Test air at -70 to +200 °C fills a round chamber under an aluminium ring. The ring's flat roof would soak up heat and slow every change of temperature. Line it.

From the chamber's axis: the side wall, already lined, leaves 140 mm across. In the middle an insulating bush comes down through the roof, 36 across with a slight chamfer. Four M5 socket heads, 8.5 across and 5 high, stand under the roof on a 66 mm circle, at 45° to the front. A thermocouple lead 2 thick passes at 58 mm towards the rear. Below the roof it runs inward to a probe screwed into the side of the nozzle, a steel tube 24 across that comes down through the bush; the probe's fitting reaches 24 mm from the axis. The lining must not shed fibres onto the chips, and should come off for service without tools. 300 a year.

Felt would insulate but sheds fibres. Closed-cell silicone sponge stands the heat and holds still air. Common grades stiffen below about -55 °C, so I take a phenyl silicone, which stays soft at -70 °C. I take 6 mm sheet: it is thicker than the 5 mm screw heads, so they sit below its surface and out of the air stream.

The disc is 140 across, to meet the lined wall. Its middle hole is 35, one less than the bush, so it closes round it. Four 9 mm holes clear the screw heads, with 11 mm of sponge left between them and the middle. A 3 mm hole passes the lead. One steel-rule die cuts outline, holes and slit in a stroke, which suits a few hundred a year. Silicone adhesive holds it; for service it is peeled off by hand and a new one put in. That is what the slit is for: it runs straight from the middle hole to the lead's, 39 mm, and the soft disc opens there past probe and lead. Were the sponge whole between the two holes, the disc would be caught between lead and nozzle, and a new one would go in only if the probe were unscrewed with a spanner. Once the disc is up, the slit closes again, and the adhesive holds both its lips to the roof.

The part in build123d (millimetres):

```python
"""Roof liner. Keeps the test air from the ring's web."""

import math
from build123d import *

RING_PCD = 66
GLASS_BORE = 140
LINER_T = 6
LEAD_X = -58
PROBE_LEAD_D = 2.5
LINER_SLIT = 0.2  # drawn open; the blade takes no sponge away
INSULATOR_D = 36
Z = Vector(0, 0, 1)
CUT, ON_END = Mode.SUBTRACT, (Align.CENTER, Align.CENTER, Align.MIN)


def polar(r, degrees, z=0):
    return Vector(r * math.cos(math.radians(degrees)), r * math.sin(math.radians(degrees)), z)


def circle_of(pcd, count, z=0, start=45):
    return [polar(pcd / 2, start + 360 * k / count, z) for k in range(count)]


def facing(at, way, x_dir=None):
    """A place whose z axis points along way."""
    return Plane(origin=Vector(at), x_dir=x_dir, z_dir=Vector(way)).location


def bosses(d, points, way, length, mode=Mode.ADD):
    with Locations(*[facing(p, way) for p in points]):
        Cylinder(d / 2, length, align=ON_END, mode=mode)


def drill(d, points, way, depth):
    bosses(d, points, way, depth, CUT)


ROOF_HOLES = [(INSULATOR_D - 1, (0, 0)), (PROBE_LEAD_D + 0.5, (LEAD_X, 0)), *[(9, (p.X, p.Y)) for p in circle_of(RING_PCD, 4)]]
d = GLASS_BORE
t = LINER_T
holes = ROOF_HOLES

with BuildPart() as disc:
    Cylinder(d / 2, t, align=ON_END)
    for size, at in holes:
        drill(size, [at], Z, t)
    with Locations((LEAD_X / 2, 0, 0)):  # from the middle hole to the lead's, so that the disc opens past the probe
        Box(-LEAD_X, LINER_SLIT, t, align=ON_END, mode=CUT)

result = disc.part
```
